Under a robot's base plate hangs a battery housing, and this part forms one half of it, from the centre line outwards; end plates 2 mm thick close it to 450 mm overall. Heights count from the ground. The base plate's underside is at 308, with 1 mm of squeezed gasket below it. M5 threads lie 101 mm from the centre line, at 55 and 165 mm either way from mid-length. Shoulder studs, 6 mm with 10 mm heads, lie on the same line at 138 mm either way.

The battery is 166 × 340 × 66 mm and weighs 6.9 kg. Its M5 lugs are 62 mm out and 179 mm either way. Charging contacts at height 200 need a housing around them. Steered wheels sweep to 75 mm from the centre line, but from height 229 up they come no nearer than 120 mm; legs sweep to 108 mm below 300. Expect spray and stones. 240 a year.

The wheels' sweep sets the section: wide above for the battery, narrow below for the contacts. From the centre line the sheet runs out to 35 mm at height 155, up to a shelf at 229, out to 90 mm, up again, and ends in a 20 mm flange at 307. The narrow part clears the tyres by 40 mm, and the wide part clears the legs by 18 mm.

Four bends in 2 mm 5052-H32 make it, with a 2 mm inside radius that this alloy takes without cracking. Laser cutting and bending need no tool at 240 a year. The blank is 446 mm long, so the end plates bring the housing to 450.

The holes are symmetrical about mid-length, so one piece turned half round serves as the other half. For the same reason the keyholes open both ways, with an 11 mm entry at each end of a 7 mm slot. The housing can hang on the studs while its screws go in. Powder coat follows welding.

CAD program (build123d, mm):

```python
"""Belly side."""

from build123d import *

FOAM_GAP = 1
BASE_Z = 308
BELLY_W, BELLY_L, BELLY_Z, KEEL_W, KEEL_Z, BELLY_FLANGE, SHEET_T = 180, 450, 229, 70, 155, 20, 2
BELLY_TOP = BASE_Z - FOAM_GAP
BELLY_SCREWS, BELLY_HOLE = [(x, y) for x in (-101, 101) for y in (-165, -55, 55, 165)], 6
BELLY_STUDS = [(x, y) for x in (-101, 101) for y in (-138, 138)]
STUD_D = 6
STUD_HEAD = (10, 4.5)
KEYHOLE_SLIDE = 14
BATTERY_SCREWS = [(x, y) for x in (-62, 62) for y in (-179, 179)]
UP = (0, 0, 1)
DOWN = (0, 0, -1)


def on_z(points, z):
    return [(x, y, z) for x, y in points]


def bosses(spots, way, d, length, mode=Mode.ADD):
    with Locations(*[Plane(spot, z_dir=way) for spot in spots]):
        Cylinder(d / 2, length, align=(Align.CENTER, Align.CENTER, Align.MIN), mode=mode)


def holes(spots, way, d, depth):
    bosses(spots, way, d, depth, Mode.SUBTRACT)


BELLY_LINE = [(0, KEEL_Z + SHEET_T / 2), *[((w - SHEET_T) / 2, z + SHEET_T / 2) for w, z in ((KEEL_W, KEEL_Z), (KEEL_W, BELLY_Z), (BELLY_W, BELLY_Z), (BELLY_W, BELLY_TOP - SHEET_T))],
              (BELLY_W / 2 + BELLY_FLANGE, BELLY_TOP - SHEET_T / 2)]


def keyholes(spots):
    with BuildSketch() as outline:
        with Locations(*spots):
            SlotCenterToCenter(2 * KEYHOLE_SLIDE, STUD_D + 1, rotation=90)
            with GridLocations(0, 2 * KEYHOLE_SLIDE, 1, 2):
                Circle(STUD_HEAD[0] / 2 + 0.5)
    return outline.sketch


with BuildPart() as belly:
    with BuildSketch(Plane.XZ):
        with BuildLine():
            FilletPolyline(*BELLY_LINE, radius=1.5 * SHEET_T)
        trace(line_width=SHEET_T)
    extrude(amount=BELLY_L / 2 - SHEET_T, both=True)
    holes(on_z(BELLY_SCREWS, BELLY_TOP), DOWN, BELLY_HOLE, SHEET_T)
    holes(on_z(BATTERY_SCREWS, BELLY_Z), UP, BELLY_HOLE, SHEET_T)
    with BuildSketch(Plane.XY.offset(BELLY_TOP)):
        add(keyholes(BELLY_STUDS))
    extrude(amount=-SHEET_T, mode=Mode.SUBTRACT)

result = belly.part
```
